Between two flanges of a servo's output shaft is a neck 3.2 mm across and 1.3 mm high, and a gear wheel on a parallel axis 6.3 mm away has to run in that gap. On the opposite side, at 5.65 mm centres, an 8-tooth pinion (module 0.3, 25°, profile shift 0.5, 3.2 mm over the tips) drives it at 3.875 : 1, with teeth longer than the gap is high. The wheel hands up to 0.18 N m to a 9-tooth pinion on its own axis (module 0.3, shift 0.55), whose teeth are cut down to 3.03 mm over the tips from a shoulder 0.15 mm above the lower flange up to 1.15 mm. It turns at up to 750 rpm in grease with 0.05 mm of end play, and 5,000 a year are wanted.

Room at the neck sets the outside: 6.3 − 1.6 leaves a radius of 4.7 mm. The ratio gives 31 teeth, and with the tips turned to 9.2 mm the wheel passes the neck by 0.1 mm. A thickness of 1 mm leaves 0.15 mm to each flange, three times the end play.

At stall the teeth carry 0.18 / 0.0045 = 40 N on that 1 mm face. I make the wheel of 16MnCr5: turned, broached, hobbed, and then case hardened for the contact pressure.

The broached hole copies the pinion's shortened teeth. Nine flanks, each about 0.24 × 1 mm, share some 130 N, or 60 MPa if all bear equally. The flanks have 0.01 mm of play, while the round tips press by 0.01 mm on the diameter and centre the wheel. Its lower face seats on the pinion's shoulder.

CAD program (CadQuery, mm):

```python
"""Third wheel. Its origin lies on its axis in its lower face, 0.15 mm above the output shaft's lower flange."""

import math
import cadquery as cq

MODULE, PRESSURE_ANGLE = 0.3, 25
MIDDLE_CENTRES = 5.65


class Gear:
    def __init__(self, teeth, shift, tip, backlash, module=MODULE, angle=PRESSURE_ANGLE, fillet=0.35):
        self.teeth, self.shift, self.tip, self.backlash = teeth, shift, tip, backlash
        self.module, self.angle, self.fillet = module, angle, fillet


def involute(angle):
    return math.tan(angle) - angle


def base_d(g):
    return g.module * g.teeth * math.cos(math.radians(g.angle))


def root_d(g):
    return g.module * (g.teeth - 2.5 + 2 * g.shift)


def foot_d(g):
    """Where the flank runs into the root's round."""
    return max(root_d(g) + 2 * g.fillet * g.module, base_d(g))


def mate(small, centres, teeth, tip, backlash):
    """The wheel, shifted so that it runs with the pinion at these centres."""
    angle, both = math.radians(small.angle), small.teeth + teeth
    working = math.acos(small.module * both * math.cos(angle) / 2 / centres)
    return Gear(teeth, (involute(working) - involute(angle)) * both / 2 / math.tan(angle) - small.shift, tip, backlash)


PINION_2 = Gear(8, 0.5, 3.2, 0.01)
PINION_3 = Gear(9, 0.55, 3.53, 0.01)
WHEEL_3 = mate(PINION_2, MIDDLE_CENTRES, 31, 9.2, 0.01)
WHEEL_3_W = 1
STUB_STEP, STUB_PRESS = 0.25, 0.01  # the stub's round tips press lightly and centre the wheel
STUB_PLAY, FOOT_PLAY = 0.01, 0.05  # across a tooth of the stub, whose flanks carry the torque, and on the diameter of their feet


def stub_d(g):
    return g.tip - 2 * STUB_STEP


def polar(r, degrees):
    return r * math.cos(math.radians(degrees)), r * math.sin(math.radians(degrees))


def half_tooth(g, r):
    """Half the angle that a tooth takes up at radius r."""
    angle = math.radians(g.angle)
    thick = g.module * (math.pi / 2 + 2 * g.shift * math.tan(angle)) - g.backlash
    return math.degrees(thick / g.module / g.teeth + involute(angle) - involute(math.acos(min(base_d(g) / 2 / r, 1))))


def toothed(g):
    """An involute gear's outline, with a tooth on +x. Each flank is two arcs."""
    root, foot, tip, step = root_d(g) / 2, foot_d(g) / 2, g.tip / 2, 360 / g.teeth
    at = lambda k, r, side: polar(r, k * step + side * half_tooth(g, r))
    flank = [foot + share * (tip - foot) for share in (0, 0.12, 0.3, 0.62, 1)]
    outline = cq.Workplane("XY").moveTo(*at(0, foot, -1))
    for k in range(g.teeth):
        up = [at(k, r, -1) for r in flank]
        down = [at(k, r, 1) for r in reversed(flank)]
        outline = (
            outline.threePointArc(up[1], up[2])
            .threePointArc(up[3], up[4])
            .threePointArc(at(k, tip, 0), down[0])
            .threePointArc(down[1], down[2])
            .threePointArc(down[3], down[4])
            .threePointArc(polar(root, (k + 0.5) * step), at(k + 1, foot, -1))
        )
    return outline.close()


def serration(g, width):
    """The broached hole that takes a pinion's stub. It follows the stub's involute flanks and round tips."""
    stub = Gear(g.teeth, g.shift, stub_d(g) - STUB_PRESS, g.backlash - STUB_PLAY)
    feet = cq.Workplane("XY").circle((foot_d(g) + FOOT_PLAY) / 2).extrude(width)
    return toothed(stub).extrude(width).union(feet)


result = toothed(WHEEL_3).extrude(WHEEL_3_W).cut(serration(PINION_3, WHEEL_3_W))
```
